A subsea arm needs a link that the elbow joint turns and that carries the forearm's rotating drive. Datum: elbow axis and the arm's middle plane.

- Elbow output: a 58 mm sleeve with an O-ring enters 3.5 mm from a face 24 mm off the middle plane. Six M4 screws, 60° apart, and two opposite 4 mm dowels midway between screws stand on a 43 mm circle.
- The fixed elbow drum, 82 mm across, fills the width on the other side of that face. This link swings 180° round it.
- Forearm drive: its axis is square to the elbow axis and 41 mm off it, in the middle plane. It is 76 mm across and seats on a shoulder 32.7 mm in, with three 6 mm keys at 34.9 mm radius, which stand 30°, 155° and 270° clockwise from the side toward the elbow axis, seen into the mouth; a 50 mm circuit board reaches 53.6 mm in, and the wires looped over its middle 61.3 mm. Retaining ring M78 × 0.75, with an O-ring that seals in a 78.4 mm bore ahead of the thread.
- Three wires run from the output's centre to that drive.
- 120 N m at either joint; 45 bar outside, proof 68.
- 100 a year.

Two drives meet here at right angles, and the link must still wrap round a drum. I join a drum only 17 mm wide to a full 82 mm neck, in one piece milled from 7075-T6 and hard anodised, so there is no seam to seal between them.

A scoop of 42 mm radius clears the fixed drum by 1 mm through the whole swing. The neck ends 98 mm from the elbow axis. That puts the top of the circuit board 44.4 mm from the axis, where the scoop's wall curves away from it.

The thin drum takes the sleeve in a 3.5 mm pocket. If the two dowels took 120 N m alone, each would carry 120 / 0.0215 / 2 = 2.8 kN. Behind the pocket a well with bays between the screws leaves a 4 mm floor against the sea. From there an 8 mm drilled way leads the wires into the neck.

The part in build123d (millimetres):

```python
"""Elbow. Thin drum and long neck that holds the forearm's roll joint."""

import functools
import math
from dataclasses import dataclass
from build123d import *

ELBOW_L = 98
THIN, END_WALL, END_FILLET = 17, 5.5, 3  # width of a thin drum; the closed end of a wide one
WIDE_HEEL, THIN_HEEL = 0.95, 0.7  # where a neck's slant meets its back, in radii below the drum's axis
CREST = {WIDE_HEEL: 0.58, THIN_HEEL: 0.82}  # radius of the neck's crest beside the other drum, in radii
SCOOP_WALL = {WIDE_HEEL: 3, THIN_HEEL: 4.5}  # beside a thin drum the scoop spans the whole neck
EDGE_R, BLEND_R, DRUM_GAP, WALL = 4.5, 6.5, 1, 3
FACET_Z, FACET_SLOPE, FACET_TURN, FACET_R, FACET_WALL = -35, 30, 263, 3, 3.5  # the wrist's heel is cut back on its open side, from this height up


@dataclass(frozen=True)
class Size:
    """One diameter of housing."""
    name: str
    r: float

    mouth_r = property(lambda s: s.r - 1.8)
    thread_r = property(lambda s: s.r - 2)
    bore_r = property(lambda s: s.r - 3)
    room_r = property(lambda s: s.bore_r - SHOULDER_W)
    bearing_r = property(lambda s: s.bore_r - BEARING_W)
    spigot_r = property(lambda s: s.r - 3.2)
    spigot_thread_r = property(lambda s: s.r - 3.5)
    spigot_land_r = property(lambda s: s.r - 4.5)
    spigot_bore_r = property(lambda s: s.r - 7.4)
    seam_cord = property(lambda s: 2 * s.r - 6)  # bores of its O-rings
    spigot_cord = property(lambda s: 2 * s.r - 12)
    wide_face = property(lambda s: THIN + SEAM - s.r)  # y of a wide drum's mouth
    thin_face = property(lambda s: s.r - THIN)
    depth = property(lambda s: s.r - s.wide_face - END_WALL)  # of the bore in a wide drum


@dataclass(frozen=True)
class Gear:
    """One size of strain wave set, and the hub and seal track that go with it."""
    name: str
    size: int
    r: float
    w: float
    pcr: float
    flex_r: float
    boss_z: float  # the flexspline's output face
    boss_r: float
    boss_t: float
    boss_pcr: float
    boss_screw: int
    boss_screw_l: int
    hub_pcr: float
    hub_screws: int
    track_r: float

    pilot_r = property(lambda g: g.boss_r / 2)
    clamp_z = property(lambda g: g.boss_z + g.boss_t + CLAMP_T)
    end_z = property(lambda g: SPLINE_Z + g.w)
    face_z = property(lambda g: g.end_z - 1)  # where wave generator and rotor shaft meet
    seal_r = property(lambda g: g.track_r + SEAL_H)
    scraper_r = property(lambda g: g.track_r + SCRAPER_H)
    sleeve_cord = property(lambda g: 2 * g.track_r - 3)  # bore of the sleeve's O-ring


@dataclass(frozen=True)
class Motor:
    """One frameless motor."""
    name: str
    r: float
    stack: float
    air_r: float
    bore_r: float
    turns: float  # height of the end turns
    rim: float
    torque: float


@dataclass(frozen=True)
class Drive:
    """A motor and a gear in a housing. z runs from the housing's mouth into the housing."""
    name: str
    size: Size
    gear: Gear
    motor: Motor
    seat_r: float  # the bore round the motor cup's flange
    cup_z: float
    seat_z: float  # the back of that flange, which stands on a full shoulder of the housing

    front = property(lambda k: k.name if k.size is LARGE else k.size.name)  # the small housings share seam ring, hub and carrier
    core = property(lambda k: k.name if k.motor is FLAT_MOTOR else k.gear.name)  # a wire tube is as long as its gear and motor
    room_r = property(lambda k: k.seat_r - SHOULDER_W)
    stack_z = property(lambda k: k.gear.end_z + 5.7)
    stack_end = property(lambda k: k.stack_z + k.motor.stack)
    cup_r = property(lambda k: k.motor.r + CUP_WALL)
    rim_z = property(lambda k: k.stack_end + 1.5)
    floor_z = property(lambda k: k.stack_end + MAGNET_OVER + 0.5)
    roof_z = property(lambda k: k.stack_end + k.motor.turns + 0.6)  # of the spokes over the end turns
    board_z = property(lambda k: k.floor_z + CUP_FLOOR + POST_H)
    front_bearing_z = property(lambda k: k.gear.face_z + 3.5)
    rear_bearing_z = property(lambda k: k.stack_end + MAGNET_OVER - ROTOR_BEARING_W)
    magnet_z = property(lambda k: k.board_z - 1.4 - MAGNET_T)
    slip_z = property(lambda k: k.magnet_z - 1)
    key_z = property(lambda k: k.seat_z + KEY_L)


LARGE, SMALL = Size("Large", 46), Size("Small", 41)
GEAR_25 = Gear("Large", 25, 42.5, 10, 37.5, 31.7, 0.2, 20, 5.3, 15, 6, 14, 27, 8, 35)
GEAR_20 = Gear("Small", 20, 35, 7.5, 31, 25.2, 0.7, 16, 4.3, 12, 5, 12, 21.5, 6, 29)
SMALL_MOTOR = Motor("Small", 30, 10, 21.5, 16.5, 4.5, 1.8, 0.5)
FLAT_MOTOR = Motor("Flat", 35, 7, 25.5, 20, 5, 2, 0.52)
SMALL_DRIVE = Drive("Small", SMALL, GEAR_20, SMALL_MOTOR, 38, 29.7, 32.7)  # the forearm's rotating drive
SEAM = 3
THREAD_START = 3.5
THREAD_END = 8.5
RELIEF_END = 9.7
LAND_END = 3.2
FIT = 0.02
LEAD_IN = 0.4
POCKET = 3.5  # the hub's pilot in the output link
HUB_Z = -SEAM - POCKET
HUB_TAP = 8.6
HUB_DRILL = 9.7
DOWEL_SLIP = 4.05
DOWEL_HOLE = 4.5
BEARING_W = 8
SEAL_H = 2.5
SCRAPER_H = 3.5
SPLINE_Z = 22
CLAMP_T = 1.5
MAGNET_OVER = 2
ROTOR_BEARING_W = 4
CUP_WALL = 1.6
CUP_FLOOR = 1.7
SHOULDER_W, KEY_D, KEY_L, KEY_INSET = 1.4, 6, 6.8, 3.1  # round keys stand in half holes behind a housing's shoulder
CUTTER_R = 8.5
DISC_R = 12.6
SHANK_ROOM = 0.2
SHANK_STEP = 0.1
POST_H = 2.6
POST_ANGLES = (30, 155, 270)
MAGNET_T = 3.5
WAY_ANGLE, WAY_D, WAY_FLOOR, WAY_BAY = 15, 8, 4, 12  # wire way in a thin drum
TAP_DRILL = {2: 1.6, 2.5: 2.05, 3: 2.5, 4: 3.3, 5: 4.2, 6: 5, 8: 6.8, 10: 8.5}
UP, DOWN = (Align.CENTER, Align.CENTER, Align.MIN), (Align.CENTER, Align.CENTER, Align.MAX)


def polar(r, angle):
    return r * math.cos(math.radians(angle)), r * math.sin(math.radians(angle))


def circle_of(r, count, start=0):
    return [polar(r, start + k * 360 / count) for k in range(count)]


def chamfered(corners):
    """The points of a closed section; a third number on a corner is its chamfer."""
    points = []
    for k, corner in enumerate(corners):
        here = Vector(corner[:2])
        ways = [(Vector(corners[(k + step) % len(corners)][:2]) - here).normalized() for step in (-1, 1)]
        points += [tuple(here + way * corner[2])[:2] for way in ways] if len(corner) > 2 else [corner]
    return points


def turned(corners):
    """A section of (radius, z) corners, revolved about z."""
    with BuildPart() as part:
        with BuildSketch(Plane.XZ) as section:
            with BuildLine():
                Polyline(*chamfered(corners), close=True)
            make_face()
        revolve(section.sketch, axis=Axis.Z)
    return part.part


def holes(plane, points, d, depth, pilot=None):
    """Holes against the plane's normal; pilot is the (diameter, depth) of the drill under a thread or counterbore."""
    with BuildPart() as cut:
        with Locations(plane), Locations(*points):
            Cylinder(d / 2, depth, align=DOWN)
            if pilot:
                Cylinder(pilot[0] / 2, pilot[1], align=DOWN)
    return cut.part


def tapped(plane, points, d, depth, drilled=None):
    return holes(plane, points, d, depth, drilled and (TAP_DRILL[d], drilled))


def facing(z, up=True):
    return Plane((0, 0, z), (1, 0, 0), (0, 0, 1 if up else -1))


def mouth_section(s):
    """Seal land, fine thread and relief for a seam ring or a lock ring, up to the bore."""
    return [(s.mouth_r + LEAD_IN, 0), (s.mouth_r, LEAD_IN), (s.mouth_r, LAND_END), (s.thread_r, THREAD_START), (s.thread_r, THREAD_END),
            (s.thread_r + 0.2, THREAD_END), (s.thread_r + 0.2, RELIEF_END), (s.bore_r + 0.3, RELIEF_END), (s.bore_r, RELIEF_END + 0.3)]


def cartridge_bore(k):
    """One bore takes the output bearing, the gear and the motor cup."""
    s = k.size
    step = [(s.bore_r, SPLINE_Z + 0.5), (k.seat_r, SPLINE_Z + 1.5)] if k.seat_r < s.bore_r else []
    return [*mouth_section(s), *step, (k.seat_r, k.seat_z)]


def key_points(r, angles):
    return [polar(r - KEY_INSET, a) for a in angles]


def keyed_room(bore, angles):
    """A bore down to its shoulder."""
    r, z = bore[-1]
    with BuildPart() as room:
        add(turned([(0, 0), *bore, (0, z)]))
        add(holes(facing(z, False), [(x, -y) for x, y in key_points(r, angles)], KEY_D + FIT, KEY_L + 0.5))
    return room.part


def pocket_outline(radius, x_min, x_max, cutter=CUTTER_R, flank=None):
    """A round pocket between two flats, as a cutter of that radius sweeps it; flank is the distance of a third flat, under a facet."""
    with BuildSketch() as path:
        Circle(radius - cutter)
        with Locations((x_min + cutter, 0)):
            Rectangle(x_max - x_min - 2 * cutter, 2 * radius, align=(Align.MIN, Align.CENTER), mode=Mode.INTERSECT)
        if flank:
            with PolarLocations(flank - cutter, 1, FACET_TURN):
                Rectangle(radius, 2 * radius, align=(Align.MIN, Align.CENTER), mode=Mode.SUBTRACT)
    return Face(path.sketch.face().outer_wire().offset_2d(cutter))


def cartridge_room(k, depth, closed=True):
    """A closed end meets its wall in a fillet."""
    with BuildPart() as room:
        Cylinder(k.room_r, depth, align=UP)
        if closed:
            fillet(room.edges().sort_by(Axis.Z)[-1], END_FILLET)
        add(keyed_room(cartridge_bore(k), POST_ANGLES))
    return room.part


def hub_points(g):
    """The screws and the dowels of a hub."""
    return circle_of(g.hub_pcr, g.hub_screws, 180 / g.hub_screws), circle_of(g.hub_pcr, 2)


def free_angles(g):
    """Between the hub's screws, where no dowel stands."""
    return [n * 360 / g.hub_screws for n in range(g.hub_screws) if n % (g.hub_screws / 2)]


def seat_section(g):
    return [(0, HUB_Z), (g.track_r, HUB_Z), (g.track_r, -SEAM - LEAD_IN), (g.track_r + LEAD_IN, -SEAM), (0, -SEAM)]


def way_outline(g):
    """A well with a bay between the screws wherever no dowel stands; the wires leave by the first."""
    with BuildSketch() as outline:
        Circle(g.hub_pcr - 4.5)
        for angle in free_angles(g):
            with Locations(polar(g.hub_pcr - 4.5, angle)):
                SlotCenterToCenter(8, WAY_BAY, rotation=angle)
    return outline.sketch


@functools.cache
def hub_seat(g):
    """Pilot, threads, dowel holes and wire way that a thin drum offers to its hub."""
    screws, dowels = hub_points(g)
    with BuildPart() as seat:
        add(turned(seat_section(g)))
        add(tapped(facing(HUB_Z), screws, 4, HUB_TAP, HUB_DRILL))
        add(holes(facing(HUB_Z), dowels, DOWEL_SLIP, DOWEL_HOLE))
        extrude(facing(HUB_Z) * way_outline(g), amount=-(THIN - POCKET - WAY_FLOOR))
    return seat.part


def slant(s, heel):
    """Outward and downward directions of the plane that runs from the drum to the neck's back."""
    slope = math.atan2(heel, 2) + math.asin(1 / math.hypot(2, heel))
    return Vector(-math.sin(slope), math.cos(slope)), Vector(-math.cos(slope), -math.sin(slope))


def crest_of(s, heel):
    """Centre and radius of the arc between the slant and the scoop that clears the other drum."""
    out, down = slant(s, heel)
    hump = CREST[heel] * s.r
    return out * (s.r - hump) + down * math.sqrt((s.r + DRUM_GAP + hump) ** 2 - (s.r - hump) ** 2), hump


def facet_plane(s):
    x, y = polar(1, FACET_TURN)
    out, up = polar(1, FACET_SLOPE)
    return Plane((-s.r, -s.r, FACET_Z), z_dir=(out * x, out * y, up))


@functools.cache
def knuckle(s, length, face, heel, faceted=False):
    r, clear = s.r, s.r + DRUM_GAP
    crest, hump = crest_of(s, heel)
    out, down = slant(s, heel)
    on_slant, on_scoop, far = crest + out * hump, crest.normalized() * clear, out * r + down * 2.2 * r
    drum_face = Plane.XZ.offset(-face)
    with BuildPart() as cheek:  # the side of the neck that wraps round the other link's drum
        with Locations((-r, 0, -length)):
            Cylinder(r, length + r, align=UP, rotation=(0, 0, 90))
        with BuildSketch(Plane.XZ):
            with BuildLine():
                Polyline(on_slant, far, (far.X, -length), (clear, -length), (clear, 0))
                ThreePointArc((clear, 0), (0, -clear), on_scoop)
                RadiusArc(on_scoop, on_slant, -hump)
            make_face()
        extrude(amount=r + 1, both=True, mode=Mode.INTERSECT)
        fillet([e for e in cheek.edges() if e.geom_type not in (GeomType.LINE, GeomType.CIRCLE)], EDGE_R)
        if faceted:
            split(bisect_by=facet_plane(s), keep=Keep.BOTTOM)
            fillet(cheek.faces().filter_by(facet_plane(s)).edges(), FACET_R)
        split(bisect_by=drum_face, keep=Keep.TOP)
    with BuildPart() as back:  # the slanted back and the web
        with Locations((-r, 0, -length)):
            Cylinder(r, length + r, align=UP)
        with Locations((-r, -r, -length)):
            Box(r, 2 * r, length + r, align=Align.MIN)
        with BuildSketch(Plane.XZ):
            with BuildLine():
                Polyline(out * r, far, (far.X, -length), (r, -length), (r, 0))
                RadiusArc((r, 0), out * r, -r)
            make_face()
        extrude(amount=r + 1, both=True, mode=Mode.INTERSECT)
        fillet([e for e in back.edges() if e.geom_type == GeomType.ELLIPSE or (abs((e @ 0.5).Y) > r - 0.01 and (e @ 0.5).Z > 1 and (e @ 0.5).X < -1)], EDGE_R)
        with Locations((-r, 0, 0)):
            Box(3 * r, 3 * r, 2 * length, align=(Align.MIN, Align.CENTER, Align.MAX), mode=Mode.SUBTRACT)
        split(bisect_by=drum_face, keep=Keep.BOTTOM)
    with BuildPart() as whole:  # the drum, blended into the neck
        Cylinder(r, 2 * r, rotation=(90, 0, 0))
        fillet(whole.edges().filter_by(GeomType.CIRCLE), EDGE_R)
        crown = whole.part & Solid.make_box(2 * r, 2 * r, 2 * r, Plane.XY.shift_origin((0, face, 0)))
        with Locations((-r, 0, 0)):
            Cylinder(r, 2 * length + 2 * r, rotation=(0, 0, 180))
        fillet([e for e in whole.edges() if e.geom_type not in (GeomType.CIRCLE, GeomType.LINE)], BLEND_R)
        with Locations((-r, face, -length)):
            Box(3 * r, 2 * r, length, align=Align.MIN, mode=Mode.INTERSECT)
        add([crown, back.part])
    return whole.part.fuse(cheek.part, tol=0.005)


DRUM_GEAR = {LARGE: GEAR_25, SMALL: GEAR_20}


def drum_seat(s):
    x, z = polar(1, 180 + WAY_ANGLE - free_angles(DRUM_GEAR[s])[0])
    return Plane((0, s.thin_face - SEAM, 0), (x, 0, z), (0, -1, 0))


def neck_mouth(s, length):
    return Plane((-s.r, 0, -length))


NECKS = {  # size, heel, radius of the way in, where the undercut behind it starts, and heights of the steps that hollow each neck
    "Turret": (LARGE, WIDE_HEEL, LARGE.room_r, -43, (-48, -46, -43, -40, -37, -33, -29, -25, -22.5)),
    "Shoulder": (LARGE, THIN_HEEL, LARGE.spigot_bore_r, -51.5, (-49.5, -47, -44, -41, -37, -33, -29, -25)),
    "Head": (SMALL, WIDE_HEEL, SMALL.spigot_bore_r, -54.5, (-45, -43, -41, -38, -35, -31, -27, -24, -21)),
    "Forearm": (SMALL, WIDE_HEEL, SMALL.room_r, -43, (-45, -43, -41, -38, -35, -31, -27, -24, -21)),
    "Elbow": (SMALL, THIN_HEEL, SMALL.room_r, -56.5, (-46.5, -44.7, -44, -43, -42, -39, -36, -32, -28, -25, -22.5)),
    "Wrist": (SMALL, THIN_HEEL, SMALL.room_r, -41, (-46.5, -44.7, -43, -42, -41, -39, -36, -32, -28, -25, -22.5))}


def neck_limits(name):
    """Height, back and front, from the neck's axis, of each step; they leave a wall under the slant, the crest and the scoop."""
    s, heel, _, _, levels = NECKS[name]
    out, _ = slant(s, heel)
    crest, hump = crest_of(s, heel)
    clear, limits = s.r + DRUM_GAP + SCOOP_WALL[heel], []
    for z in levels:
        half = math.sqrt((hump - WALL) ** 2 - (z - crest.Y) ** 2)
        front = crest.X + math.sqrt((hump - SCOOP_WALL[heel]) ** 2 - (z - crest.Y) ** 2) if z > crest.normalized().Y * clear else -math.sqrt(clear ** 2 - z * z)
        back = crest.X - half if z > crest.Y + out.Y * (hump - WALL) else (s.r - WALL - out.Y * z) / out.X
        limits.append((z, round(back + s.r, 1), round(front + s.r, 1)))
    return limits


def neck_flank(name, z):
    """How far from its axis the wrist's hollow may go toward the facet, at a height."""
    if name == "Wrist":
        facet = facet_plane(SMALL)
        return round((-facet.to_local_coords(Vector(-SMALL.r, 0, z)).Z - FACET_WALL) / math.cos(math.radians(FACET_SLOPE)), 1)


def neck_steps(name):
    """Height and outline of each step, as an end mill reaches it."""
    return [(z, pocket_outline(NECKS[name][2] - SHANK_ROOM - k * SHANK_STEP, back, front, flank=neck_flank(name, z))) for k, (z, back, front) in enumerate(neck_limits(name))]


def neck_undercuts(name):
    """The same steps as a disc cutter widens them, out to the wall."""
    s, _, _, start, _ = NECKS[name]
    wide = [(z, back, front) for z, back, front in neck_limits(name) if z > start and front - back > 2 * DISC_R + 1]
    return [(z, pocket_outline(s.r - WALL - k * SHANK_STEP, back, front, DISC_R, neck_flank(name, z))) for k, (z, back, front) in enumerate(wide)]


def neck_hollow(name, start):
    """The stepped pocket in a neck, from z = start up."""
    with BuildPart() as hollow:
        for low, steps in ((start, neck_steps(name)), (NECKS[name][3], neck_undercuts(name))):
            for z, outline in steps:
                if z > low:
                    extrude(Plane((-NECKS[name][0].r, 0, low)) * outline, amount=z - low, dir=(0, 0, 1))
                    low = z
    return hollow.part


WAY_EXIT = {LARGE: (-3, 33.4), SMALL: (-9, 27.5)}  # where the drilled wire way points, at the neck's end


def way_line(s, end_z):
    """Inner end and mouth of the drilled wire way of a thin knuckle."""
    x, z = polar(DRUM_GEAR[s].hub_pcr, 180 + WAY_ANGLE)
    return Vector(x, s.r - WAY_D, z), Vector(WAY_EXIT[s][0] - s.r, WAY_EXIT[s][1], end_z)


def wire_way(s, end_z):
    inner, mouth = way_line(s, end_z)
    with BuildPart() as way, Locations(Plane(inner, z_dir=mouth - inner)):
        Cylinder(WAY_D / 2, (mouth - inner).length, align=UP)
    return way.part


def thin_knuckle(s, length, faceted=False):
    with BuildPart() as part:
        add(knuckle(s, length, s.thin_face, THIN_HEEL, faceted))
        add(drum_seat(s) * hub_seat(DRUM_GEAR[s]), mode=Mode.SUBTRACT)
    return part.part


ELBOW_BORE = 50

with BuildPart() as elbow:
    add(thin_knuckle(SMALL, ELBOW_L))
    add(wire_way(SMALL, -ELBOW_L), mode=Mode.SUBTRACT)
    add(neck_mouth(SMALL, ELBOW_L) * cartridge_room(SMALL_DRIVE, ELBOW_BORE, closed=False), mode=Mode.SUBTRACT)
    add(neck_hollow("Elbow", ELBOW_BORE - ELBOW_L), mode=Mode.SUBTRACT)

result = elbow.part
```
